Three steel bar rests and three plastic wear pads have to be carried on the front of a thin-walled post, on a gym bench. Design what goes between them and the post. Heights run from the point where the lowest rest's ledge begins.

The post's face is 50 wide with corners of radius 5, its wall is 2.5, and its capped top is at 551. The rests are 45 wide, begin at 0, 193 and 386, and are welded to your part from there to 28 below. Above each, a pad 40 wide covers 31 to 151. Two M8 x 10 screws hold it, 43 and 139 above the rest's start, 8 right and 8 left of centre. Their heads bear 2 in front of your part, and the post has 9 mm clearance holes behind them.

A loaded bar puts 1,500 N on one rest, 23 out from your front face. Indoor use; 1,600 a year.

A 2.5 mm wall holds too little thread for M8, so a mild steel strip is welded to the post. The rests alone would not need it: 1,500 N x 23 mm over about 19 mm of the rest's height is a pull of 1.8 kN, and a rest 45 wide reaches the post's side walls, which stand 45 apart inside. Just 10 mm of their height, 2 x 2.5 x 10 = 50 mm², takes it at 36 MPa.

It is 8 thick, so the 10 mm screws, which lose 2 under their heads, engage over the full 8 and end flush with the back. The width of 45 matches the rests and leaves 2.5 on each side of the post for the weld. At 576 long it starts 4 below the lowest rest and ends 7 above the top pad, still short of the post's end.

The blank is laser cut, with the two top corners rounded to 6, then drilled and tapped through at six places. The threads are masked when the welded post is powder coated.

CAD program (CadQuery, mm):

```python
"""Rest strip, lying on its back. Heights run along y from its lower end; the lowest rest's ledge begins at y = 32."""

import cadquery as cq

STRIP = 8
STRIP_WIDTH = 45
STRIP_LENGTH = 576
REST_PITCH, REST_FIRST, REST_COUNT = 193, 32, 3
INSERT_STAGGER = 8
LONG_SCREWS = 96
LONG_ABOVE = 91


def staggered(spacing):
    """The two screws of an insert, on a diagonal."""
    return (INSERT_STAGGER, -spacing / 2), (-INSERT_STAGGER, spacing / 2)


REST_HEIGHTS = [REST_FIRST + k * REST_PITCH for k in range(REST_COUNT)]
STRIP_SCREWS = [(x, z + LONG_ABOVE + y) for z in REST_HEIGHTS for x, y in staggered(LONG_SCREWS)]

strip = (
    cq.Workplane("XY")
    .box(STRIP_WIDTH, STRIP_LENGTH, STRIP, centered=(True, False, False))
    .edges("|Z and >Y")
    .fillet(6)
    .faces(">Z")
    .workplane(origin=(0, 0, 0))
    .pushPoints(STRIP_SCREWS)
    .hole(8)  # M8
)

result = strip
```
